This is the tilting joint under an instrument column. Datum is the pivot axis. A fork's cheek and a loose pressure plate, which its square foot keeps from turning in the fork's slot, squeeze the part with 800 N, leaving 8.2 mm between them when slack; the slot's floor is 13.05 mm below the pivot. A 6 mm lock shank passes through the pivot. Upright, a 3 mm pin enters 9.5 mm below it. The column's foot sits 14 mm above the pivot, has an 8.05 mm square hole 10 mm deep, and must go on in four directions; an M4 set screw acts on one corner. Tilt is 90 degrees either way, read in 5 degree steps against marks on the plate, level with the pivot. At a friction of 0.15 it must hold 2.4 N m. We build 300 a year.

Holding 2.4 N m comes down to where the faces touch. A flat disc of 13 mm radius would grip at a mean radius of about 9 mm: 800 x 0.15 x 2 x 9 = 2.2 N m, too little. So both faces are relieved 0.3 mm deep over a 20 mm circle. Only the rim touches, at about 11.5 mm, and the grip rises to 2.8 N m.

The part is 8 mm thick, milled from 6061 aluminium and anodised. The disc clears the slot's floor by 0.05 mm.

Above the shoulder stands an 8 mm square, 9.5 mm long, so the foot seats on the shoulder first. Its corners have 2 mm chamfers, which give the set screw a flat. At 2.4 N m the square sees 2400 / 63 = 38 MPa. The pivot and pin holes are reamed in one set-up, and 37 rim ticks cover half a turn.

CAD program (FreeCAD, mm):

```python
"""Tilt tongue."""

import FreeCAD as App
import Part
from FreeCAD import Vector

CAP_T = 10
SPAN = 124
DV_CAP_Z = 280
PIVOT_Z = 132
TONGUE_W = 26
TONGUE_T = 8
TONGUE_RELIEF = 20
TONGUE_DISH = 0.3
SQUARE_L = 9.5
SQUARE_BEVEL = 2
SHANK_D = 6
ANGLE_DIAL = (0.794, 0.15, 72, [2.3, 1.1, 1.7, 1.1, 1.7, 1.1])  # 5 degree ticks of the tilt
LOCATE_Z = -9.5
LOCATE_D = 3

Y = Vector(0, 1, 0)


def flutes(body, d, end, groove, depth, count, lengths, only=None):
    """Round-bottomed grooves in a rim, from an end face: count to a turn, or only the first so many. Their lengths repeat."""
    step = 360 / count
    grooves = []
    for k in range(only or count):
        length = lengths[k % len(lengths)]
        cutter = Part.makeCylinder(groove / 2, length, Vector((d + groove) / 2 - depth, end, 0), Y)
        cutter.rotate(Vector(0, 0, 0), Y, 180 - k * step)
        grooves.append(cutter)
    return body.cut(grooves)


FOOT_Z = DV_CAP_Z - SPAN
TONGUE_TOP = FOOT_Z - CAP_T - PIVOT_Z
TONGUE_FACE = -TONGUE_T / 2
TILT_DIAL = (*ANGLE_DIAL, ANGLE_DIAL[2] // 2 + 1)

left = Vector(-TONGUE_W / 2, TONGUE_FACE, 0)
bottom = Vector(0, TONGUE_FACE, -TONGUE_W / 2)
right = Vector(TONGUE_W / 2, TONGUE_FACE, 0)
top_right = Vector(TONGUE_W / 2, TONGUE_FACE, TONGUE_TOP)
top_left = Vector(-TONGUE_W / 2, TONGUE_FACE, TONGUE_TOP)
outline = Part.Wire([
    Part.Arc(left, bottom, right).toShape(),
    Part.LineSegment(right, top_right).toShape(),
    Part.LineSegment(top_right, top_left).toShape(),
    Part.LineSegment(top_left, left).toShape(),
])
tongue = Part.Face(outline).extrude(Vector(0, TONGUE_T, 0))
corners = [
    e for e in tongue.Edges
    if e.BoundBox.YLength > TONGUE_T / 2 and e.BoundBox.ZMin > TONGUE_TOP - 0.1
]
tongue = tongue.makeFillet(6, corners)

square = Part.makeBox(
    TONGUE_T, TONGUE_T, SQUARE_L, Vector(-TONGUE_T / 2, -TONGUE_T / 2, TONGUE_TOP)
)
square = square.makeChamfer(
    SQUARE_BEVEL, [e for e in square.Edges if e.BoundBox.ZLength > SQUARE_L / 2]
)
tongue = tongue.fuse(square).removeSplitter()

# so that both faces grip at their rims
for y in (TONGUE_FACE, TONGUE_T / 2 - TONGUE_DISH):
    tongue = tongue.cut(Part.makeCylinder(TONGUE_RELIEF / 2, TONGUE_DISH, Vector(0, y, 0), Y))

tongue = tongue.cut(Part.makeCylinder(SHANK_D / 2, TONGUE_T, Vector(0, TONGUE_FACE, 0), Y))
tongue = tongue.cut(
    Part.makeCylinder(LOCATE_D / 2, TONGUE_T, Vector(0, TONGUE_FACE, LOCATE_Z), Y)
)
tongue = flutes(tongue, TONGUE_W, TONGUE_FACE, *TILT_DIAL)

result = tongue.removeSplitter()
Part.show(result)
```
